A vehicle's safety laser scanner looks out level through a slot. Design what holds it.

- Datum: the top of a steel cross-beam and its front edge.
- The beam has two M6 threads, 44 mm apart and 50 mm behind the edge.
- The scanner weighs 0.4 kg and is 70 mm wide. It overhangs the beam's front edge, with its flat back 5 mm behind that edge and its underside 40 mm above the beam's top.
- Its back has four M4 threads, 44 mm apart across, at 52 and 80 mm above the beam.
- A sheet lies 95 mm above the beam.
- The beam is as welded, so the scanner must be levelled when fitted: within 20 mm at 1.7 m.

The scanner's back is upright and the beam is flat, so one bent angle joins them: 4 mm S235, laser cut, bent once and zinc plated. The width is the scanner's own 70 mm, and the height is 90 mm, which covers the upper screws by 10 mm and stays 5 mm under the sheet.

Strength hardly matters at 0.4 kg; the angle of the beam does. The foot is 60 mm deep and lies flat for 52 mm behind the bend's 8 mm outside radius, so a 0.1 mm shim under one end tilts the beam by 0.1/52, or about 3 mm at 1.7 m. That is fine enough for the 20 mm allowed. The M6 holes are 6.6 mm, which leaves a little room to square the scanner up.

The foot's screws are over 40 mm behind the upright, so a key reaches them from above with the scanner in place.

CAD program (build123d, mm):

```python
"""Scanner bracket. The scanner is levelled with shims under this foot, which are not drawn.
Heights count from the floor and y from the vehicle's middle, with the front at -y: the beam's top is at z = 106, its front edge at y = -350."""

from build123d import *

SLOT_Z0 = 205
FLOOR_Z = 24
FLOOR_T = 6
FLOOR_TOP = FLOOR_Z + FLOOR_T
GIRDER_H = 70
GIRDER_TOP = FLOOR_TOP + GIRDER_H
SCANNER_BEAM = (224, 160, 6)
SCANNER_BEAM_TOP = GIRDER_TOP + SCANNER_BEAM[2]
SCANNER = 70
SCANNER_Y = -380
BRACKET_T = 4
SCANNER_SCREWS = [(x, z) for x in (-22, 22) for z in (158, 186)]
SCANNER_FOOT_SCREWS = [(-22, -300), (22, -300)]
CLEAR = {3: 3.4, 4: 4.5, 5: 5.5, 6: 6.6, 8: 9}
DOWN = (Align.CENTER, Align.CENTER, Align.MAX)


def bent(plane, points, t, r=None):
    """The section of a bent sheet, from the corners of its middle line; the inside radius is one thickness unless given."""
    with BuildSketch(plane) as section:
        with BuildLine():
            FilletPolyline(*points, radius=(r or t) + t / 2)
        trace(line_width=t)
    return section.sketch


def holes(points, d, z, depth):
    """Holes down from the height z."""
    with Locations(*[(x, y, z) for x, y in points]):
        Cylinder(d / 2, depth, align=DOWN, mode=Mode.SUBTRACT)


t = BRACKET_T
y = SCANNER_Y + SCANNER / 2 + t / 2
with BuildPart() as bracket:
    extrude(bent(Plane.YZ, [(SCANNER_FOOT_SCREWS[0][1] + 15, SCANNER_BEAM_TOP + t / 2), (y, SCANNER_BEAM_TOP + t / 2), (y, SLOT_Z0 - 9)], t), SCANNER / 2, both=True)
    holes(SCANNER_FOOT_SCREWS, CLEAR[6], SCANNER_BEAM_TOP + t, t)
    with Locations(*[Location((x, y, z), (90, 0, 0)) for x, z in SCANNER_SCREWS]):
        Cylinder(CLEAR[4] / 2, 2 * t, mode=Mode.SUBTRACT)

result = bracket.part
```
